On one side of a leg-exercise frame a 24 mm steel rail holds a sliding tube, locked by a spring plunger. A housing is needed that carries the plunger's bush and hides the weld beside it. Distances run from the rail's open end.

- Plunger axis at 36 mm, pointing straight outward. Its bush is 20 mm in diameter and reaches from the rail's surface to 40 mm from the rail's axis.
- The bush has an M3 cross thread 27 mm from the rail's axis, on the side of the open end.
- A 22 mm tube is welded under the rail. Its axis meets the rail's at 66 mm and slopes down toward the open end at 33°.
- The next cover on the rail begins at 69 mm.
- The lock's shear goes from the bush's nose straight into the rail. The housing sees only knob forces and knocks.
- It goes on after welding and painting, and is cleaned with disinfectant.
- 1,000 a year.

Because the frame is already welded, the housing cannot be slid on as a ring. It is a saddle, open below, that drops over rail and sloping tube and is bonded to the rail. Its bore radius of 12.1 mm fits the rail, and the wall over it is 3.4 mm. A tongue follows the welded tube down and ends square to it, which covers the joint.

Glass-filled PA6 is stiff enough for knocks and moulds the saddle and the plunger's barrel in one piece. The barrel is 27 mm across and blends into the saddle with 2.5 mm fillets. The mould parts through the barrel's axis, and a slide forms its bore.

That bore tapers from 20.1 mm at the rail's surface to 20.6 mm at the mouth. The draft releases the slide, and the narrow end centres the bush. A 3.2 mm hole, drilled afterwards, lets a set screw pin the bush.

CAD program (CadQuery, mm):

```python
"""Calf lock near. x runs along the rail's axis, inward from its open end at x = -326; z points up and the barrel points outward, to -y."""

import cadquery as cq

CALF_MOUTH = -328
CALF_LOCK = -290
LINER_FLANGE = 2
BARREL_D = 27
BARREL_END = 40
LOCK_BUSH_D = 20
LOCK_SCREW_AT = 27
SLEEVE_R = 15.5
SLEEVE_BORE_R = 12.1
SLEEVE_TO = -257
SLEEVE_SKIRT = -14
BARREL_BLEND = 2.5

RAIL_TO = CALF_MOUTH + LINER_FLANGE


def peg(x, side, d0, d1, length):
    """A cone about the barrel's axis, from the rail's axis outward."""
    return (
        cq.Workplane("YZ", origin=(x, 0, 0))
        .polyline([(0, 0), (0, d0 / 2), (side * length, d1 / 2), (side * length, 0)])
        .close()
        .revolve(360, (0, 0, 0), (1, 0, 0))
    )


def barrel(x, side):
    return peg(x, side, BARREL_D, BARREL_D - 0.6, BARREL_END)


def barrel_bore(x, side):
    return peg(x, side, LOCK_BUSH_D - 0.1, LOCK_BUSH_D + 0.62, BARREL_END)


def lock_screw_hole(x, side):
    return (
        cq.Workplane("YZ", origin=(x - BARREL_D / 2, side * LOCK_SCREW_AT, 0))
        .circle(3.2 / 2)
        .extrude(5)
    )


def lock_saddle(r, flare):
    return (
        cq.Workplane("YZ", origin=(RAIL_TO - 30, 0, 0))
        .moveTo(r, 0)
        .threePointArc((0, r), (-r, 0))
        .lineTo(-r - flare, -50)
        .lineTo(r + flare, -50)
        .close()
        .extrude(SLEEVE_TO - RAIL_TO + 60)
    )


side = -1

start, end = SLEEVE_TO - 0.5, RAIL_TO

# side view of the sleeve, with its skirt's corners rounded
profile = (
    cq.Workplane("XZ")
    .polyline([
        (start, 0), (start - 0.4, 20), (end + 0.4, 20), (end, 0),
        (end + 0.3, -13), (-304, -44), (start - 0.3, SLEEVE_SKIRT),
    ])
    .close()
    .extrude(20, both=True)
)
for x, z, radius in [(end + 0.3, -13, 6), (-304, -44, 2), (start - 0.3, SLEEVE_SKIRT, 4)]:
    profile = profile.edges(cq.selectors.NearestToPointSelector((x, 0, z))).fillet(radius)

# the blend runs around the barrel's root, where it meets the sleeve
root = cq.selectors.BoxSelector(
    (CALF_LOCK - 16, -18, -16), (CALF_LOCK + 16, -3, 16), boundingbox=True
)

result = (
    lock_saddle(SLEEVE_R, -0.5)
    .intersect(profile)
    .union(barrel(CALF_LOCK, side))
    .edges(root)
    .fillet(BARREL_BLEND)
    .cut(lock_saddle(SLEEVE_BORE_R, 0.5))
    .cut(barrel_bore(CALF_LOCK, side))
    .cut(lock_screw_hole(CALF_LOCK, side))
)
```
